A welding robot keeps its encoders' counts from a small cell in its base. The cell is changed through a window in the rear plate, and we need the cover for that window. From the window's centre: the opening is 30 mm wide and 66 mm high, and the plate has M4 threads 42 mm above and 42 mm below. Two screw heads, 5.5 mm across, stand on the plate 24 mm to one side, at 34 mm above and below centre, and two of 8.5 mm stand 24 mm to the other side, at 55 mm above and below; the cover must lie flat between them all. It carries no load beyond a knock, keeps grinding dust out, and comes off every few years with a hex key. We build 300 robots a year, one cover each.

The cover only has to span a 30 × 66 mm window and survive a knock, so a flat laser-cut piece of S235 does it, 3.04 mm thick and painted.

Width is set by the screw heads beside the window. Their near edge is 24 − 2.75 = 21.25 mm from the centre. At 38 mm wide the cover reaches 19 mm, which leaves 2.25 mm to the heads and still laps the window by 4 mm on each side.

The length is 98 mm, so there are 7 mm of metal beyond the centre of each screw hole and 16 mm of lap at the window's ends. The two holes are 4.5 mm, 84 mm apart. The corners have a 6 mm radius, as hands meet them.

The part in FreeCAD (millimetres):

```python
"""Battery hatch, drawn where it stands on the robot: x points out of the rear plate and z up, and the window's centre on the plate's face is at (276.76, -102, 75)."""

import FreeCAD as App
import Part
from FreeCAD import Vector

X = Vector(1, 0, 0)
CLEAR = {3: 3.4, 4: 4.5, 5: 5.5, 6: 6.6, 8: 9, 10: 11, 12: 13.5, 16: 17}
GAUGE_11 = 3.04
PLATE_3_16 = 4.76

BASE_REAR = 272
PLATE_FACE = BASE_REAR + PLATE_3_16
BOARD_CELL = (-18, 0)
BOARD_AT = (-84, 75)
CELL_AT = (BOARD_AT[0] + BOARD_CELL[0], BOARD_AT[1])
CELL_HATCH = (38, 98)
CELL_HATCH_BOLTS = 84

width, height = CELL_HATCH
corner = Vector(PLATE_FACE, CELL_AT[0] - width / 2, CELL_AT[1] - height / 2)
plate = Part.makeBox(GAUGE_11, width, height, corner)
plate = plate.makeFillet(6, [e for e in plate.Edges if e.BoundBox.XLength > GAUGE_11 / 2])

holes = [
    Part.makeCylinder(CLEAR[4] / 2, GAUGE_11 + 2, Vector(PLATE_FACE - 1, CELL_AT[0], CELL_AT[1] + way * CELL_HATCH_BOLTS / 2), X)
    for way in (-1, 1)
]

result = plate.cut(holes)
Part.show(result)
```
